A contact block's case is open on one broad side, and this part closes it for good, keeping slider, springs and terminals in. Measured from the middle of the block's top, the V-0 polycarbonate case has walls out to 20.5 mm either side and down to 28.5 mm, along their edges a ridge 0.4 mm high that melts in ultrasonic welding, and two holes 2.2 mm in diameter and 6.6 mm deep, 12.9 mm either side and 3 mm down; inside, a slider 3.6 mm thick runs up and down the centre line, 0.2 mm from this part, and live terminals end 19 mm either side. Blocks sit in pairs with these parts back to back, and the pair, whose cases are 8.8 mm deep each, must fit in 20.2 mm; at 440 V we want 8 mm of creepage from one block's terminals to the other's. 400,000 a year.

The pair leaves 1.3 mm for each cover, so the plate is 1.2 mm thick. Creepage then sets its length. From one terminal the path runs out to the plate's edge, across both plates and back in. With 44 mm of length the plate stands 3 mm beyond the terminals: 3 + 2 x 1.2 + 3 = 8.4 mm. A plate that ended with the case's walls, at 41 mm, would give only 5.4 mm.

Two pegs, 2 mm in diameter and 2.5 mm long, place it on the case before it is welded ultrasonically. It is PC V0 like the case, so that the two melt together.

Two ribs, 1 mm high, stand 3.9 mm apart and guide the slider with 0.15 mm of play a side. They keep it from tilting on the side that the case can't reach. All features stand on the inner face, so a plain two-part mould does.

The model, in CadQuery:

```python
"""Block cover."""

import cadquery as cq

DRAFT = 0.5
PLAY = 0.15  # a side, between mouldings that slide
BLOCK_L, BLOCK_W, BLOCK_H, SIDE, CASE_WALL = 44, 10, 28.5, 1.2, 1.4  # the sides stand 3 beyond the terminals: 8 of creepage
INSIDE = BLOCK_W / 2 - SIDE
PEG_X, PEG_Z, PEG_D = 12.9, -3, 2  # the cover's locating pins
SLIDER_T = 3.6
CASE_FLOOR = CASE_WALL - BLOCK_H


def guides(top):
    """The two ribs between which the slider runs."""
    x = SLIDER_T / 2 + PLAY + 1.1 / 2
    bottom = CASE_FLOOR + 4
    z = (top + bottom) / 2
    return (
        cq.Workplane("ZX", origin=(0, -INSIDE, 0))
        .pushPoints([(z, -x), (z, x)])
        .rect(top - bottom, 1.1)
        .extrude(1, taper=DRAFT)
    )


cover = (
    cq.Workplane("XZ", origin=(0, -INSIDE, 0))
    .center(0, -BLOCK_H / 2)
    .rect(BLOCK_L, BLOCK_H)
    .extrude(SIDE, taper=DRAFT)
)
pegs = (
    cq.Workplane("ZX", origin=(0, -INSIDE, 0))
    .pushPoints([(PEG_Z, -PEG_X), (PEG_Z, PEG_X)])
    .circle(PEG_D / 2)
    .extrude(2.5)
)

result = cover.union(guides(-CASE_WALL - 0.2)).union(pegs)
```
